Close the gap between the ground and the steel side wall of a sweeping head, so that the roller's draught and litter stay inside. Kerbs, stones and wet grit will drag on the piece, and it must give way to them.

Four M5 screws hold it under a 20 mm high clamp strip on the wall's outer face, at 40 and 110 mm either side of the roller's middle. With a new roller the screws are 48 mm above the ground at work. As the bristles wear, the whole head sinks by 20 mm, and the piece must be reset to suit.

The wall reaches 144 mm ahead of the roller's middle and 138 mm behind it. A bearing housing begins 44 mm above the screws, and on one side a guard's foot 24 mm above, from 62 to 102 mm behind the roller's middle. Leave a few millimetres to the ground. Each head has two, making 200 a year plus spares.

It has to bend over a stone and spring back for years outdoors, which points to EPDM, 3 mm thick. A plain strip of 276 × 54 mm can be laser cut from sheet without a tool, which also keeps spares cheap.

New, it hangs 44 mm below the screws, 4 mm clear of the ground. The four holes are upright slots, 5.5 mm wide with 20 mm of travel, equal to the roller's wear. Loosen the screws, push the strip up, and the same 4 mm returns.

Fully raised, its top edge stands 30 mm above the screws, still 14 mm short of the bearing housing. On the guarded side it meets the guard's foot after 14 mm, so its top edge must be notched there for the last 6. The strip as drawn has no notch: before it is cut, add one 7 mm deep from 60 to 104 mm on either side of the roller's middle. The strip stays symmetrical, so one piece fits both sides of the head.

CAD program (OpenSCAD, mm):

```openscad
// Side skirt, drawn flat: x runs along the wall from the roller's middle, y up from the screws, z out from the wall.
// The heights below are above the ground with the head raised for travel, 75 mm higher than at work with a new roller.

$fn = 96;

CLEAR_5 = 5.5;  // clearance hole for M5
ROLLER_LIFT = 72;
ROLLER_PRESS = 3;  // further drop: a stripe 55 wide on the ground
ROLLER_WEAR = 20;  // further drop: the wear of the bristles
SKIRT_T = 3;
SKIRT_LOW = ROLLER_LIFT + ROLLER_PRESS + 4;
SKIRT_SCREW_Z = 123;
SIDE_SKIRT_SCREWS = [-110, -40, 40, 110];

screws = SIDE_SKIRT_SCREWS;
length = SKIRT_SCREW_Z - SKIRT_LOW;
t = SKIRT_T;
eps = 0.01;

module window(u0, v0, u1, v1, radius = 0) {
    offset(r = radius) offset(delta = -radius)
        translate([u0, v0]) square([u1 - u0, v1 - v0]);
}

// An upright slot, from its top centre down.
module slot(travel, width) {
    hull()
        for (v = [-travel, 0])
            translate([0, v]) circle(d = width);
}

module strip() {
    difference() {
        linear_extrude(t)
            window(screws[0] - 28, -length, screws[len(screws) - 1] + 28, 10, 2);
        for (u = screws)
            translate([u, 0, -eps])
                linear_extrude(t + 2 * eps)
                    slot(ROLLER_WEAR, CLEAR_5);
    }
}

strip();
```
